Forty small shafts a year, please, to carry the free side of a swinging fin joint, so that the servo's own shaft seal is not levered open. Measure from the outer face of the servo's horn, positive away from the servo.

Behind that face lies 1.2 mm of horn, then an M3 thread in the servo's output, 4.8 mm deep. The same part must hold the horn on. From 0 to 6 mm sits a hub with a 6 mm bore, which is slipped on afterwards and needs centring. From 6.6 to 10.6 mm runs a plastic bush with a 6 mm bore. The next servo begins at 11.7 mm.

The joint swings 30° each way at up to 2 Hz, always in fresh water. A fin caught at its tip loads it sideways with up to 8.2 N, and one caught higher up with more. A stall against the joint's end stop, which takes a control fault, puts at least 143 N on the hub, shared with the servo's bearings.

One turned piece does three jobs: it screws the horn on, centres the hub and runs in the bush. Stainless 316 stands the water and slides well in plastic.

The body is 5.9 mm thick, which leaves 0.1 mm of play in hub and bush. It is 10.6 mm long and ends flush with the bush, 1.1 mm short of the next servo. The M3 thread is 5.5 mm long: 1.2 mm passes the horn and 4.3 mm enters the output, so the shoulder seats before the thread bottoms.

A relief, 2.2 mm thick and 1 mm long, lets the shoulder lie flat on the horn. It is the weakest section. With all 8.2 N in the middle of the bush, 9.6 mm away, it sees 8.2 x 9.6/1.05 = 75 MPa, well within 316. A fin caught near its root, or a stall against the end stop, bends it much harder, until the hub's bore backs it; that needs a test. A slot, 1 mm wide and 1.2 mm deep, takes a screwdriver.

CAD program (FreeCAD, mm):

```python
"""Stub pin. The horn's centre screw, set with thread lock; its plain body pilots the hub and runs in the bush. About Z, with the shoulder on z = 0"""

import FreeCAD as App
import Part
from FreeCAD import Vector

M3 = 3
HUB_T = 6
BUSH_BORE = 6
BUSH_L = 4
BUSH_FLANGE_T = 1
END_PLAY = 0.6  # between the hub and the bush's flange
PIN_D, PIN_THREAD_L, PIN_RELIEF, PIN_SLOT = BUSH_BORE - 0.1, 5.5, (2.2, 1), (1, 1.2)  # relief: across, long; slot: wide, deep
WALL_X = -HUB_T / 2 - END_PLAY - BUSH_FLANGE_T  # inner face of the wall that holds the bush, from the hub's middle, positive toward the servo
WALL_T = BUSH_L - BUSH_FLANGE_T
PIN_L = HUB_T / 2 - WALL_X + WALL_T

relief_d, relief_l = PIN_RELIEF
slot_w, slot_h = PIN_SLOT

points = [(0, -PIN_THREAD_L), (M3 / 2 - 0.4, -PIN_THREAD_L), (M3 / 2, 0.4 - PIN_THREAD_L), (M3 / 2, -relief_l), (relief_d / 2, -relief_l), (relief_d / 2, 0),
          (PIN_D / 2 - 0.3, 0), (PIN_D / 2, 0.3), (PIN_D / 2, PIN_L - 0.3), (PIN_D / 2 - 0.3, PIN_L), (0, PIN_L)]
profile = Part.Face(Part.makePolygon([Vector(x, 0, z) for x, z in points + points[:1]]))
pin = profile.revolve(Vector(0, 0, 0), Vector(0, 0, 1), 360)
pin = pin.cut(Part.makeBox(2 * PIN_D, slot_w, slot_h, Vector(-PIN_D, -slot_w / 2, PIN_L - slot_h)))

result = pin
Part.show(result)
```
